We need the large wheel of a servo's first reduction. It is driven by the motor's pinion and turns a smaller pinion on its own axis.

- Driver: 8 teeth, module 0.3, pressure angle 25°, 3.2 mm over the tips, 1.95 mm at the root, bronze, at 5.3 mm centres. The wheel turns 3.5 times slower, at up to 8,900 rpm.
- Carrying pinion: bronze, nine module 0.3 teeth cut down to 3.0 mm across (root 2.25 mm) for 0.9 mm below a 3.5 mm shoulder. It enters from above.
- Torque 17 mN m, reversing, without slip or rattle.
- From the shoulder's face, another wheel turns 0.3 mm above and a fixed bush lies 0.9 mm below.
- Greased; 3,000 a year.

The ratio gives 28 teeth. With the driver's root at 1.95 mm, a wheel 8.5 mm over the tips keeps 5.3 - 4.25 - 0.975 = 0.075 mm of tip clearance. Tooth force is about 5 N, so free-cutting brass is strong enough and hobs cleanly without heat treatment.

The disc is 0.8 mm thick, a little shorter than the pinion's seat, which leaves 0.1 mm to the bush below.

A round press on so short a seat would have only friction to keep it from slipping under a shock. The hole is broached with nine tooth spaces that fit over the pinion's teeth with 0.01 mm of play at each flank, so the wheel cannot slip round in either direction. The hole is 2.97 mm across the spaces, 0.03 mm tight on the pinion's tips, which holds the wheel on, centres it and keeps the play from rattling: 17 mN m at 1.5 mm is 11 N, which at a friction of 0.1 asks for 110 N on about 2.6 mm² of tips, or some 43 MPa, and a press of 1% of the diameter gives well over that. A cone at the upper face opens to 3.1 mm and leads the pinion in.

The model, in FreeCAD:

```python
"""Brass wheel. z = 0 is its underside; its upper face, at z = 0.8, meets the pinion's shoulder."""

import FreeCAD as App
import Part
from FreeCAD import Vector
from math import acos, cos, degrees, pi, radians, sin, tan


def polar(radius, angle):
    return Vector(radius * cos(radians(angle)), radius * sin(radians(angle)), 0)


class Mesh:
    def __init__(self, module, pinion, wheel, centres, pinion_tip_d, face, backlash):
        self.module = module
        self.pinion = pinion
        self.wheel = wheel
        self.centres = centres
        self.pinion_tip_d = pinion_tip_d
        self.face = face
        self.backlash = backlash


MESHES = (
    Mesh(0.3, 8, 28, 5.3, 3.2, 0.8, 0.04),
    Mesh(0.3, 9, 33, 6.2, 3.5, 1, 0.04),
    Mesh(0.3, 12, 30, 6.2, 4.4, 0.9, 0.04),
    Mesh(0.3, 9, 33, 6.2, 3.5, 2.1, 0.03),
    Mesh(0.4, 9, 31, 7.9, 4.7, 4, 0.025),  # at stall 2290 MPa on the flanks, at rated torque 1150
)
PRESSURE_ANGLE, SHIFT = 25, 0.5  # pinions are shifted out and topped; wheels are shifted in as far as the centres ask
FACES = [mesh.face for mesh in MESHES]
SEAT_FITS, SEAT_FLANK_PLAY = (-0.03, -0.035, 0.02, 0.02), 0.01


class Teeth:
    def __init__(self, module, count, shift, thinning, root_d, tip_d):
        self.module = module
        self.count = count
        self.shift = shift
        self.thinning = thinning
        self.root_d = root_d
        self.tip_d = tip_d


def involute(angle):
    return tan(angle) - angle


def pinion_teeth(mesh):
    return Teeth(mesh.module, mesh.pinion, SHIFT, mesh.backlash / 2, mesh.module * (mesh.pinion + 2 * SHIFT - 2.5), mesh.pinion_tip_d)


def wheel_teeth(mesh):
    alpha, half_sum = radians(PRESSURE_ANGLE), (mesh.pinion + mesh.wheel) / 2
    working_angle = acos(mesh.module * half_sum * cos(alpha) / mesh.centres)
    shift = half_sum * (involute(working_angle) - involute(alpha)) / tan(alpha) - SHIFT
    tip_d = 2 * mesh.centres - pinion_teeth(mesh).root_d - mesh.module / 2
    return Teeth(mesh.module, mesh.wheel, shift, mesh.backlash / 2, mesh.module * (mesh.wheel + 2 * shift - 2.5), tip_d)


PINION_TEETH = [pinion_teeth(mesh) for mesh in MESHES[1:]]
WHEEL_TEETH = [wheel_teeth(mesh) for mesh in MESHES[:-1]]


def lead_in(at, diameter, z, into, size):
    """The cone that chamfers a bore's mouth; into is +1 where the bore runs up from z."""
    return Part.makeCone(diameter / 2 + size, diameter / 2, size, Vector(*at, z), Vector(0, 0, into))


def tooth_half_angle(teeth, radius):
    """Half the angle that an involute tooth spans at this radius; radial under the base circle."""
    alpha, pitch_r = radians(PRESSURE_ANGLE), teeth.module * teeth.count / 2
    roll = acos(min(1, pitch_r * cos(alpha) / radius))
    thickness = teeth.module * (pi / 2 + 2 * teeth.shift * tan(alpha)) - teeth.thinning
    return degrees(thickness / (2 * pitch_r) + involute(alpha) - involute(roll))


def tooth_gaps(teeth):
    """The gaps, with round roots, of a spur gear that has a tooth on +X."""
    root_r, out_r = teeth.root_d / 2, teeth.tip_d / 2 + 0.02
    start_r = max(teeth.module * teeth.count / 2 * cos(radians(PRESSURE_ANGLE)), root_r + teeth.module / 3)
    flank = [polar(r, 180 / teeth.count - tooth_half_angle(teeth, r)) for r in (start_r, (2 * start_r + out_r) / 3, out_r)]
    opposite = [Vector(p.x, -p.y, 0) for p in flank]
    apex = Vector(out_r + teeth.module, 0, 0)
    gap = Part.Face(Part.Wire([
        Part.Arc(opposite[0], Vector(root_r, 0, 0), flank[0]).toShape(),
        Part.Arc(*flank).toShape(),
        Part.LineSegment(flank[-1], apex).toShape(),
        Part.LineSegment(apex, opposite[-1]).toShape(),
        Part.Arc(*opposite[::-1]).toShape(),
    ]))
    return [gap.rotated(Vector(0, 0, 0), Vector(0, 0, 1), (k + 0.5) * 360 / teeth.count) for k in range(teeth.count)]


def seat_d(stage):
    """Over the shortened teeth on which a pinion's wheel sits."""
    teeth = PINION_TEETH[stage]
    return teeth.module * (teeth.count + 2 * SHIFT)


def seat_hole_d(stage):
    """The drill's size for a wheel's hole; the broach leaves about 0.07 more between the teeth."""
    teeth = PINION_TEETH[stage]
    return 0.05 * round((teeth.root_d + 0.7 * teeth.module) / 0.05)


def seat_mouth_d(stage):
    """A cone points the teeth of a wheel's hole, and leads the pinion in."""
    return seat_d(stage) + 0.1


def toothed_hole(stage):
    """Corners of a wheel's hole, which drives the shortened teeth of its pinion."""
    teeth = PINION_TEETH[stage]
    inner_r, tip_r = seat_hole_d(stage) / 2 + 0.04, (seat_d(stage) + SEAT_FITS[stage]) / 2
    flank = [(r, tooth_half_angle(teeth, r) + degrees(SEAT_FLANK_PLAY / r)) for r in (inner_r, (inner_r + tip_r) / 2, tip_r)]
    tooth = [*((r, -a) for r, a in flank), (tip_r, 0), *flank[::-1]]
    return [polar(r, a + k * 360 / teeth.count) for k in range(teeth.count) for r, a in tooth]


stage = 0

teeth, face, hole_d = WHEEL_TEETH[stage], FACES[stage], seat_hole_d(stage)
gear = Part.makeCylinder(teeth.tip_d / 2, face)
gear.rotate(Vector(0, 0, 0), Vector(0, 0, 1), 180 / teeth.count)  # the seam falls in a gap
gear = gear.cut([gap.extrude(Vector(0, 0, face)) for gap in tooth_gaps(teeth)])
corners = toothed_hole(stage)
gear = gear.cut(Part.Face(Part.makePolygon(corners + corners[:1])).extrude(Vector(0, 0, face)))
gear = gear.cut(lead_in((0, 0), hole_d, face, -1, (seat_mouth_d(stage) - hole_d) / 2))

result = gear
Part.show(result)
```
